One of two legs that carry a printer's moving beam, and the one that brings up its cables. Datum: middle of the foot, y back, z up, depth outward from the leg's inner face.

It stands on a tie's end, 76 long and 20 wide, with 4 mm dowels at y ±16. The beam butts against the inner face at y 47 to 99, z 117 to 205, with 4 mm dowels at (65, 135) and (79, 185). Up to z 11 the leg must stay within y ±55, and within ±46 at its inner face, since it runs between fixed ears whose inner corners are filled to a radius of 14; outward there are 28 mm.

Two 5 mm cables and a 4 mm tube come out of the tie at y 0 and go to a duct in the beam, y 88 to 96 and z 190 to 202. One cable leaves to the rear instead, near z 181. They must be covered but reachable. A key must reach a set screw at (65, 173.5).

Loads at the beam: 90 N down, 150 N fore and aft, and 130 N along the beam, which the two legs share.

The beam's middle is 73 mm behind the foot's, so the leg leans back, 1 in 2, above a short straight foot. The foot is 86 long, inside the ears, and 20 thick like the tie's end. Just above it the fore and aft load gives 150 x 161 / (18.5 x 86²/6) = about 1 MPa. Half the load along the beam bends the leg across its thin way, where the cable way leaves a section modulus of 4100 mm³: 65 x 161 / 4100 = about 2.6 MPa. Both are low, so stiffness and screw room set the size, not strength.

I mill it from 6061 plate. The cable way is a pocket 14 deep in the inner face, which leaves a 6 mm outer wall. Round it, a recess of 1.52 takes a flush sheet cover on five M2.5 threads.

Four M4 screws come through from outside, their heads sunk, into the beam's end. Two M5 threads hold the foot. The dowel holes are reamed for a slip fit, so the leg comes off and returns to its place. An 8.1 mm hole at the rear takes the cable's grommet, and a 5.2 mm hole passes the key.

The model, in CadQuery:

```python
"""Left upright, in the machine's frame: the middle of its foot is at y 262, z 71, and its inner face at x -296, with outward toward -x."""

import cadquery as cq

PITCH = {2.5: 0.45, 5: 0.8}
SLIP = 0.02
POINT = 0.3  # height of a 118 degree drill point, per mm of diameter

deck_under = 72
tie_y = 262
upright_x, lean = (-296, -316), 0.5  # the edges lean back 1 in 2
upright_half, upright_foot, upright_knee = 43, deck_under - 1, 94
beam_front, beam_z, beam_half, beam_depth = 309, 232, 44, 52
upright_cover_t, cable_pocket = 1.52, 14
grommet_at, grommet_hole = (303.5, 252), 8.1
flange_t = 2.5
web_y = 38
duct_y = (41, 49.5)
x_screw_y = 18
mitre_screw = 12.5

inner, outer = upright_x
middle = (inner + outer) / 2
thickness = inner - outer
upright_front, upright_rear = tie_y - upright_half, tie_y + upright_half
upright_top = beam_z + beam_half
upright_apex, upright_back = upright_front + lean * (upright_top - upright_knee), beam_front + beam_depth
upright_shoulder = [(upright_rear, 84), (upright_rear + lean * 78, 162), (354, 162), (upright_back, 178)]
cover_bottom, pad_bottom = deck_under + 2, beam_z - beam_half


def turned(profile, places):
    """Revolves a half section of (radius, z) about z, at each place."""
    body = cq.Workplane("XZ").polyline(profile).close().revolve(360, (0, 0, 0), (0, 1, 0)).val()
    return places.eachpoint(lambda place: body.moved(place), True)


def drilled(places, d, depth):
    """Blind holes that end in the drill's point."""
    return turned([(0, 0), (d / 2, 0), (d / 2, -depth), (0, -depth - POINT * d)], places)


def threaded(places, d, depth):
    """Blind tapped holes: the thread at its major diameter, and the tap drill below it."""
    core, drill = d - PITCH[d], depth + 2 * PITCH[d]
    return turned([(0, 0), (d / 2, 0), (d / 2, -depth), (core / 2, -depth), (core / 2, -drill), (0, -drill - POINT * core)], places)


# Plate
outline = [
    (upright_front, upright_foot),
    (upright_rear, upright_foot),
    *upright_shoulder,
    (upright_back, upright_top),
    (upright_apex, upright_top),
    (upright_front, upright_knee),
]
upright = (
    cq.Workplane("YZ", origin=(outer, 0, 0))
    .polyline(outline).close().extrude(thickness)
    .edges("|X and <Z").fillet(2)
    .edges(cq.selectors.NearestToPointSelector((middle, *upright_shoulder[1]))).fillet(3.5)
    .edges("|X and >Z and >Y").fillet(4)
)

# Cover recess
recess = [(200, cover_bottom), (380, cover_bottom), (380, pad_bottom), (upright_apex, pad_bottom), (upright_apex, 290), (200, 290)]
upright = upright.cut(cq.Workplane("YZ", origin=(inner, 0, 0)).polyline(recess).close().extrude(-upright_cover_t))

# Cable pocket
duct = [beam_front + y for y in (web_y, duct_y[1])]
way = [
    (253, 59), (271, 59), (271, 84), (287, 100), (325, 166), (duct[1], 181),
    (duct[1], upright_top - flange_t), (duct[0], upright_top - flange_t),
    (duct[0], 190), (330, 185), (291, 185), (253, 109),
]
upright = upright.cut(
    cq.Workplane("YZ", origin=(inner, 0, 0)).polyline(way).close().extrude(-cable_pocket).edges("|X").fillet(3.5)
)

# Upright screws, M4, counterbored from the outer face
upright = (
    upright.copyWorkplane(cq.Workplane("ZY", origin=(outer, beam_front + 19.5, beam_z)))
    .rarray(70, 25, 2, 2)
    .cboreHole(4.5, 8, 5)
)

# Upright dowels
upright_dowels = cq.Workplane("YZ", origin=(inner + 8, 0, 0)).pushPoints([(beam_front + 18, beam_z - 26), (beam_front + 32, beam_z + 24)])
upright = upright.cut(drilled(upright_dowels, 4 + SLIP, 17.5))

# Foot dowels and screws, from below
foot_dowels = cq.Workplane("YX", origin=(middle, tie_y, upright_foot - 6)).pushPoints([(-16, 0), (16, 0)])
upright = upright.cut(drilled(foot_dowels, 4 + SLIP, 13.5))
foot_screws = cq.Workplane("YX", origin=(middle, tie_y, upright_foot - 6.5)).pushPoints([(-28, 0), (28, 0)])
upright = upright.cut(threaded(foot_screws, 5, 17.5))

# Cover screws
upright_cover_screws = cq.Workplane("YZ", origin=(inner, 0, 0)).pushPoints([(248, 132), (278, 190), (305, 247), (305, 102), (334, 159)])
upright = upright.cut(threaded(upright_cover_screws, 2.5, 7))

# the X motor's cable
upright = upright.cut(
    cq.Workplane("XZ", origin=(-grommet_at[0], upright_back, grommet_at[1])).circle(grommet_hole / 2).extrude(6)
)

# a key reaches the pinion's set screw
upright = upright.cut(
    cq.Workplane("YZ", origin=(outer, beam_front + x_screw_y, beam_z + mitre_screw)).circle(5.2 / 2).extrude(thickness)
)

result = upright
```
